A control panel needs a dark frame around its keys and display, on top of a smooth film that covers the panel; 150 are needed a year, for indoor use with frequent wiping. From the middle of the 76 x 14 mm display, x right and y up, key caps of 9.6 mm stand at (86, 2), (86, 27), (86, -23), (61, 2), (111, 2), (0, -35) and (±36, -35), and rise 2.7 mm above the film, while lamps shine through at (0, -21), (±36, -21), (±9.5, 17) and (±28.5, 17). The panel runs from y = -60 to 47, and a stop button with a 34 mm cap at (-84, -8) must stay free for a quick hand.

Nothing here bears load, so the frame can be a film: 0.5 mm adhesive polycarbonate, which stands wiping and is laser-cut without a tool. At that thickness the key caps still stand 2.2 mm proud, enough to press them fully.

The key holes are 10.4 mm, 0.4 mm clear all round, so that a cap doesn't rub if the film is stuck on slightly off. The display's window has 0.5 mm on each side for the same reason, and the lamps get 3 mm holes.

The outline is 199 x 102 mm with 1 mm corners. It stays within the panel's height, so no edge lies on a fold where it could lift. Its left edge ends 12 mm short of the stop button's cap, which leaves the button standing alone on the panel.

The part in CadQuery (millimetres):

```python
"""Keypad. The origin lies on the panel's lower edge, 182 to the right of the display's middle and 60 below it; the glued face is at z = 0."""

import math
import cadquery as cq

BODY_TOP = 118
FOOT_H, SKIRT_H, SLOPE = 12, 30, 45
SLOPE_FOOT = FOOT_H + SKIRT_H
SLOPE_L = (BODY_TOP - SLOPE_FOOT) / math.sin(math.radians(SLOPE))
KEYPAD_T = 0.5
KEYPAD_X = (-237, -38)
DISPLAY_AT, DISPLAY_SIZE = (-182, 60), (76, 14)
JOG_AT, JOG_STEP = (-96, 62), 25
WHITE_KEYS = [(JOG_AT[0] + i * JOG_STEP, JOG_AT[1] + j * JOG_STEP) for i, j in ((0, 1), (-1, 0), (1, 0), (0, -1))]
BLUE_KEYS = [JOG_AT] + [(DISPLAY_AT[0] + k * 36, 25) for k in (-1, 0, 1)]
PANEL_LAMPS = [(x, s + 14) for x, s in BLUE_KEYS[1:]] + [(DISPLAY_AT[0] + k * 19, 77) for k in (-1.5, -0.5, 0.5, 1.5)]
KEY_HOLE, LAMP_HOLE = 10.4, 3


def rounded_plate(at, width, height, t, r):
    return (
        cq.Workplane("XY")
        .box(width, height, t, centered=(True, True, False))
        .edges("|Z")
        .fillet(r)
        .translate((at[0], at[1], 0))
    )


def make_keypad():
    film = rounded_plate(
        (sum(KEYPAD_X) / 2, SLOPE_L / 2), KEYPAD_X[1] - KEYPAD_X[0], round(SLOPE_L) - 5, KEYPAD_T, 1
    )
    window = rounded_plate(DISPLAY_AT, DISPLAY_SIZE[0] + 1, DISPLAY_SIZE[1] + 1, KEYPAD_T, 0.5)
    return (
        film.cut(window)
        .faces(">Z")
        .workplane(origin=(0, 0, 0))
        .pushPoints(WHITE_KEYS + BLUE_KEYS)
        .hole(KEY_HOLE)
        .faces(">Z")
        .workplane(origin=(0, 0, 0))
        .pushPoints(PANEL_LAMPS)
        .hole(LAMP_HOLE)
    )


result = make_keypad()
```
